This bracket holds the left drive of a tracked robot on one axis at y 525, z 315 (x from the machine's middle, y from its front, z from the ground). A gearmotor is lowered in from above with its 25 mm shaft and 55 mm coupling fitted; its face lies at x 100, with a pilot 50 mm across and 3.5 high and four M8 threads on a 70 mm square, and it gives 60 N m at peak. A bearing housing with a 60 mm barrel, which ends at x 222, is held in the body's side plate and needs a second support near x 227 against about 1.6 kN from the belt; behind stands a cross tube whose front face is at y 589, from z 265 to 365, and a 150 N gas spring pivots on an M5 screw at y 509, z 406, beside x 229. Twenty are needed a year, for a damp, salty interior.

Both supports must share one axis, so a single U of 4 mm S235 carries them. It is laser cut, folded, welded to the tube and then bored in line with the side plate, which removes the errors of folding and welding.

The inner leg spans x 100 to 104, enough for the whole 3.5 mm pilot. A slot 27 wide runs up from its bore and lets the 25 mm shaft drop in. Four 9 mm holes take the gearbox screws; at peak torque each carries 60 / (4 × 0.0495) = 303 N.

The outer leg, x 225 to 229, has the 60 mm bore. Under 1.6 kN its edge sees 1,600 / (60 × 4) = 7 MPa. An ear 28 wide rises from this leg to the gas spring's pivot, which saves a separate bracket.

The back has a window of 85 × 70, and the weld to the tube runs round its edge.

CAD program (FreeCAD, mm):

```python
"""Drive tower left. The gearmotor's pilot lies in the inner leg, the bearing housing's in the outer"""

import math
import FreeCAD as App
import Part
from FreeCAD import Vector

SIDES = (1, -1)  # left, right
PLATE_T = 4
CLEAR = {3: 3.4, 4: 4.5, 5: 5.5, 6: 6.6, 8: 9, 10: 11, 12: 13.5}  # clearance holes, ISO 273 medium
DECK_Z = 456
HINGE_Y = 275
HOOD_ANGLE = 20
KNUCKLE = 5
LID_PIN = (HINGE_Y - KNUCKLE / 2 * math.tan(math.radians(HOOD_ANGLE / 2)), DECK_Z + KNUCKLE / 2)
LID_OPEN = 110
STAY_L = 265
LINK_L = STAY_L - 3
STAY_LID = (LID_PIN[0] + 62, LID_PIN[1] - 24)
STAY_Z = 406
DRIVE = (525, 315)
TOWER_IN, TOWER_OUT, TOWER_H, TOWER_FRONT, TOWER_BACK = 100, 229, 100, 472, 589
TOWER_MID, TOWER_WINDOW = (TOWER_IN + TOWER_OUT) / 2, (85, 70)  # the back is welded to the beam round this window
BOLT_SQUARE = 70  # the gearbox's flange
DRIVE_BOLTS = [(DRIVE[0] + a * BOLT_SQUARE / 2, DRIVE[1] + b * BOLT_SQUARE / 2) for a in SIDES for b in SIDES]
PILOT_D = 50
TOWER_BORE = 60
SHAFT_D = 25


def toward(point, length, angle):
    return point[0] + length * math.cos(math.radians(angle)), point[1] + length * math.sin(math.radians(angle))


def heading(a, b):
    return math.degrees(math.atan2(b[1] - a[1], b[0] - a[0]))


def swung(point, centre, angle):
    return toward(centre, math.dist(centre, point), heading(centre, point) + angle)


def block(inset, radius):
    """Block between the legs' outsides, less inset at the sides and back, with its upright back edges rounded."""
    back = TOWER_BACK - inset
    box = Part.makeBox(TOWER_OUT - TOWER_IN - 2 * inset, back - TOWER_FRONT, TOWER_H, Vector(TOWER_IN + inset, TOWER_FRONT, low))
    edges = [e for e in box.Edges if e.BoundBox.ZLength > 1 and e.CenterOfMass.y > back - 0.1]
    return box.makeFillet(radius, edges)


def bore(x, centre, diameter):
    """Cutter for a hole through the leg that starts at x."""
    return Part.makeCylinder(diameter / 2, PLATE_T, Vector(x, *centre), Vector(1, 0, 0))


STAY_OPEN = swung(STAY_LID, LID_PIN, LID_OPEN)
STAY_FRAME = (STAY_OPEN[0] + math.sqrt(LINK_L**2 - (STAY_OPEN[1] - STAY_Z) ** 2), STAY_Z)

low, high = DRIVE[1] - TOWER_H / 2, DRIVE[1] + TOWER_H / 2
tower = block(0, 2 * PLATE_T).cut(block(PLATE_T, PLATE_T))

# for the gas spring
ear_top = STAY_Z + 11
ear = Part.makeBox(PLATE_T, 28, ear_top - high, Vector(TOWER_OUT - PLATE_T, STAY_FRAME[0] - 28 / 2, high))
ear = ear.makeFillet(10, [e for e in ear.Edges if e.BoundBox.XLength > 1 and e.CenterOfMass.z > ear_top - 0.1])
tower = tower.fuse(ear).removeSplitter()

# the gearmotor's shaft drops in here
slot = Part.makeBox(PLATE_T, SHAFT_D + 2, TOWER_H, Vector(TOWER_IN, DRIVE[0] - (SHAFT_D + 2) / 2, DRIVE[1]))
cutters = [slot, bore(TOWER_IN, DRIVE, PILOT_D)]
cutters += [bore(TOWER_IN, point, CLEAR[8]) for point in DRIVE_BOLTS]

cutters.append(bore(TOWER_OUT - PLATE_T, DRIVE, TOWER_BORE))
cutters.append(bore(TOWER_OUT - PLATE_T, STAY_FRAME, CLEAR[5]))

width, height = TOWER_WINDOW
window = Part.makeBox(width, PLATE_T, height, Vector(TOWER_MID - width / 2, TOWER_BACK - PLATE_T, DRIVE[1] - height / 2))
window = window.makeFillet(10, [e for e in window.Edges if e.BoundBox.YLength > 1])
cutters.append(window)

for cutter in cutters:
    tower = tower.cut(cutter)

result = tower.removeSplitter()
Part.show(result)
```
